Clean water at 4 bar has to be spread evenly over the glass above an 880 mm brush, from a line 62 mm off the glass; 300 a year. The part sits in 12.2 mm holes in two end plates, each 10 thick, with outer faces 470 mm from the middle and a set screw in each that fixes its angle. It is fed at one end and closed at the other by M8 x 1 fittings with threads 6 mm long. The bought mist nozzles have an M4 thread 2.5 mm long, stand 7 mm proud, spray an 80 degree cone and pass 0.032 L/min each, from a supply of half a litre a minute.

A plain tube is pipe, beam and nozzle holder in one. I saw 12 x 2.5 mm aluminium tube to 940 mm, flush with both end plates. Its 7 mm bore is the core size of M8 x 1, so the ends need only tapping, and the 2.5 mm wall takes the whole of a nozzle's thread.

The nozzle tips stand 62 - 6 - 7 = 49 mm from the glass and wet 2 x 49 x tan 40° = 82 mm each. At a pitch of 64 mm neighbours overlap by 18. Fourteen of them cover 13 x 64 + 82 = 914 mm, more than the brush, and use 0.45 L/min.

All the holes lie in one line through one wall. The round tube can be turned in its end plates to aim the spray before it is fixed.

The part in OpenSCAD (millimetres):

```openscad
// Spray bar.

$fn = 96;

BEAM_HALF = 470;
TUBE_D = 12;
TUBE_BORE = 7;
NOZZLES = [-416 : 64 : 416];
FINE = 8;
eps = 0.01;

// A hole from the origin up along z, open at its mouth.
module drill(d, depth) {
    translate([0, 0, -eps])
        cylinder(d = d, h = depth + eps);
}

// A fitting's thread, 9 deep.
module port() {
    drill(FINE, 9);
}

module tube() {
    difference() {
        rotate([90, 0, 90])
            linear_extrude(height = 2 * BEAM_HALF, center = true)
                difference() {
                    circle(d = TUBE_D);
                    circle(d = TUBE_BORE);
                }
        for (x = NOZZLES)
            translate([x, 0, -TUBE_D / 2])
                drill(4, TUBE_D / 2);
        for (s = [1, -1])
            translate([s * BEAM_HALF, 0, 0])
                rotate([0, -s * 90, 0])
                    port();
    }
}

tube();
```
